- Closes the rear end of a rover's steel body and carries its electrical fittings. 40 a year.
- Datum: middle of the lower edge; x to the right seen from behind, z up.
- Body section: 356 wide up to z 197, then 460 wide up to z 311. Up to z 197 the body is 2 mm welded steel.
- Fittings seated behind the plate and reaching through it:
  - breaker lid 120 × 60 at (-25, 121), M4 at 134 × 80
  - fuse lid 60 × 28 at (-83, 203), M4 76 apart, level
  - isolator neck 34 at (-140, 121), M5 46 apart, upright
  - charge socket 36 at (90, 121), M4 at 38 × 38
- 22 mm key switch at (140, 149) and 22 mm socket at (140, 89).
- Cable entries for 32 mm holes at (0, 277) and (135, 277).
- Marker lamps with M8 stems at (±212, 241).
- Rain and spray. The heaviest fitting weighs 0.9 kg.

The plate has to close a stepped section and hold about ten fittings in line with their gaskets. One flat sheet does both. Mild steel 2 mm thick welds straight to the body's own 2 mm sheet and needs no fold.

Everything is laser cut in one go, so openings and screw holes keep their places to each other. The two lids get 0.5 mm of play a side. The round necks of isolator and charge socket get 0.5 mm on the diameter, and the 22 mm fittings sit in 22.3 mm holes. Screw holes are plain clearance holes, since the threads are in the fittings.

The outer corners are rounded by 4 mm. The inner corners at the step have only 1 mm, so that the plate follows the body's ledge closely. It is welded in and then coated with the body, which seals the cut edges.

The model, in FreeCAD:

```python
"""Rear plate. Here y is the brief's x, and z counts from the ground, so that the lower edge lies at z 191. x runs through the sheet, with the outside at x 2."""

import math
import FreeCAD as App
import Part
from FreeCAD import Vector

THIN = 2
THICK = 3
CLEAR = {3: 3.4, 4: 4.5, 5: 5.5, 6: 6.6, 8: 9, 10: 11}  # ISO 273 clearance holes
ENTRY = 32
BODY_Y = 178
FLOOR_Z = 191
LEDGE_Z = 388
BAND_Y = 230
MARKER_Y, MARKER_Z = 212, 432
ISOLATOR_AT, CHARGE_AT, FUSE_AT = (-140, 312), (90, 312), (-83, 394)  # on the rear end plate
ISOLATOR_NECK = 34
ISOLATOR_HOLES = 46
CHARGE = (36, 40)
CHARGE_HOLES = 38
FUSE_LID = (60, 28, 10)
FUSE_HOLES = 76
KEY_AT, RELEASE_AT, BREAKER_AT = (140, 340), (140, 280), (-25, 312)  # mode key, brake release socket and breaker box on that plate
BREAKER_LID = (120, 60, 20)
BREAKER_HOLES = (134, 80)
PORT_Z, HEAD_PORT_Y = 468, 135  # cable ports in the end plates
DECK_Z = 505
UNDER_Z = DECK_Z - THICK


def filleted(corners):
    """Lines and arcs through corners (point, radius)."""
    runs = []
    for k, (p, r) in enumerate(corners):
        a = (corners[k - 1][0] - p).normalize()
        b = (corners[(k + 1) % len(corners)][0] - p).normalize()
        half = a.getAngle(b) / 2
        middle = (a + b).normalize()
        runs.append([p + a * (r / math.tan(half)), p + middle * (r / math.sin(half) - r), p + b * (r / math.tan(half))])
    edges = []
    for run, following in zip(runs, runs[1:] + runs[:1]):
        edges.append(Part.Arc(*run).toShape())
        edges.append(Part.LineSegment(run[-1], following[0]).toShape())
    return Part.Wire(edges)


def outline(*corners):
    """A sheet through corners (y, z, radius)."""
    face = Part.Face(filleted([(Vector(0, y, z), r) for y, z, r in corners]))
    return face.extrude(Vector(THIN, 0, 0))


def pad(at, w, h, r):
    y0, y1 = at[0] - w / 2, at[0] + w / 2
    z0, z1 = at[1] - h / 2, at[1] + h / 2
    return outline((y0, z0, r), (y1, z0, r), (y1, z1, r), (y0, z1, r))


def discs(spots, d):
    return [Part.makeCylinder(d / 2, THIN, Vector(0, y, z), Vector(1, 0, 0)) for y, z in spots]


def pair(pitch, angle=0):
    u = pitch / 2 * math.cos(math.radians(angle))
    v = pitch / 2 * math.sin(math.radians(angle))
    return [(u, v), (-u, -v)]


BREAKER_SCREWS = [(x * BREAKER_HOLES[0] / 2, y * BREAKER_HOLES[1] / 2) for x in (-1, 1) for y in (-1, 1)]
CHARGE_SCREWS = [(x * CHARGE_HOLES / 2, y * CHARGE_HOLES / 2) for x in (-1, 1) for y in (-1, 1)]
REAR_FITTINGS = {"Mode key": KEY_AT, "Release socket": RELEASE_AT}
REAR_UNITS = {"Breaker box": (BREAKER_AT, 4, BREAKER_SCREWS), "Isolator": (ISOLATOR_AT, 5, pair(ISOLATOR_HOLES, 90)), "Charge socket": (CHARGE_AT, 4, CHARGE_SCREWS),
              "Fuse holder": (FUSE_AT, 4, pair(FUSE_HOLES))}  # behind the plate, on their gaskets: place, thread and screws


def end_plate(side, fittings):
    half = [(BODY_Y, FLOOR_Z, 2 * THIN), (BODY_Y, LEDGE_Z, 1), (BAND_Y, LEDGE_Z, 2 * THIN), (BAND_Y, UNDER_Z, 2 * THIN)]
    plate = outline(*half, *[(-y, z, r) for y, z, r in half[::-1]])
    ports = discs([(0, PORT_Z), (side * HEAD_PORT_Y, PORT_Z)], ENTRY)
    markers = discs([(-MARKER_Y, MARKER_Z), (MARKER_Y, MARKER_Z)], CLEAR[8])
    return plate.cut(Part.makeCompound(ports + markers + fittings))


def make_rear_plate():
    screws = [hole for (y, z), d, spots in REAR_UNITS.values() for hole in discs([(y + u, z + v) for u, v in spots], CLEAR[d])]
    necks = discs(REAR_FITTINGS.values(), 22.3) + discs([ISOLATOR_AT], ISOLATOR_NECK + 0.5) + discs([CHARGE_AT], CHARGE[0] + 0.5)
    lids = [pad(at, lid[0] + 1, lid[1] + 1, 4) for at, lid in ((BREAKER_AT, BREAKER_LID), (FUSE_AT, FUSE_LID))]
    return end_plate(1, necks + lids + screws)


result = make_rear_plate()
Part.show(result)
```
